- One end of a clamped ball joint that lets a patient's screen swivel and tilt. Each trainer has one below and one at the screen.
- Datum: the face of the plate it stands on.
- The plate is 3 mm thick in one place and 5 mm in the other. It has a 10.2 mm hole and, 10 mm from its centre, a hole for a 3 mm spring pin. An M10 locking nut, 11.4 mm high, goes behind.
- The ball is 38 mm across, centred 30 mm above the datum. Two cups squeeze it from the sides, with a 16 mm slot between them for the neck. They sit in an arm that holds the two balls 165 mm apart.
- It slips by hand at about 3 N·m and must not unscrew.
- 800 a year.

Ball, neck and thread are one turned piece, so nothing can work loose inside it. The neck is 14 mm, which leaves 1 mm each side in the slot. While the ball slips at 3 N·m, the neck sees only about 11 MPa. Once the neck lies against a cup's edge, slipping no longer spares it: a sideways push of 100 N at the upper ball, 190 mm above the foot of the lower neck, gives 19 N·m, or 71 MPa. Aluminium 6061-T6 yields only at about 240 MPa, so the neck still holds. Both ends of the neck are rounded to 2 mm.

A 26 mm flange, 4.5 mm thick, spreads the clamping on the thin plate. The threaded end is 17 mm long: 5 mm of plate and 11.4 mm of nut fit on it, so one stud serves both places.

Swivelling tries to unscrew it. A blind hole in the flange, 3 mm wide and 3.2 mm deep, takes the spring pin. At 10 mm radius 3 N·m is 300 N, or 31 MPa on the hole's side.

The ball is left bare, and its wear in the cups is to be tested.

The part in FreeCAD (millimetres):

```python
"""Ball stud. A 1.5 inch ball on an M10 stud."""

import math

import FreeCAD as App
import Part
from FreeCAD import Vector

BALL_D, BALL_RISE, BALL_NECK, BALL_FLANGE, BALL_STUD, BALL_RELIEF = 38, 30, 14, (26, 4.5), 17, (2.65, 7.8)
BALL_PIN = (10, 3, 3.2)  # keeps the stud from turning: its radius, size and depth
BALL_END = BALL_RISE + BALL_D / 2 - 0.5
FILLET = 2  # at both ends of the neck


flange, thick = BALL_FLANGE[0] / 2, BALL_FLANGE[1]
relief, core = BALL_RELIEF
ball, neck = BALL_D / 2, BALL_NECK / 2

# the stud and its flange, up to the fillet at the foot of the neck
lower = Part.makePolygon([
    Vector(0, 0, -BALL_STUD),
    Vector(4, 0, -BALL_STUD),
    Vector(5, 0, 1 - BALL_STUD),
    Vector(5, 0, -relief),
    Vector(core / 2, 0, -relief),
    Vector(core / 2, 0, 0),
    Vector(flange, 0, 0),
    Vector(flange, 0, thick),
    Vector(neck + FILLET, 0, thick),
])

# the neck, with a fillet to the flange and one to the ball
x = neck + FILLET
foot = Vector(neck, 0, thick + FILLET)
foot_mid = Vector(x - FILLET * math.sqrt(0.5), 0, thick + FILLET - FILLET * math.sqrt(0.5))
z = BALL_RISE - math.sqrt((ball + FILLET) ** 2 - x ** 2)
head = Vector(neck, 0, z)
angle = math.atan2(BALL_RISE - z, -x)
middle = (math.pi + angle) / 2
head_mid = Vector(x + FILLET * math.cos(middle), 0, z + FILLET * math.sin(middle))
head_end = Vector(x + FILLET * math.cos(angle), 0, z + FILLET * math.sin(angle))

# the ball, cut flat at its end
flat = Vector(math.sqrt(ball ** 2 - (BALL_END - BALL_RISE) ** 2), 0, BALL_END)
upper = Part.makePolygon([flat, Vector(0, 0, BALL_END), Vector(0, 0, -BALL_STUD)])

section = Part.Wire(lower.Edges + [
    Part.Arc(Vector(x, 0, thick), foot_mid, foot).toShape(),
    Part.LineSegment(foot, head).toShape(),
    Part.Arc(head, head_mid, head_end).toShape(),
    Part.Arc(head_end, Vector(ball, 0, BALL_RISE), flat).toShape(),
] + upper.Edges)
stud = Part.Face(section).revolve(Vector(0, 0, 0), Vector(0, 0, 1), 360)
stud = stud.cut(Part.makeCylinder(BALL_PIN[1] / 2, BALL_PIN[2] + 1, Vector(BALL_PIN[0], 0, -1)))

result = stud
Part.show(result)
```
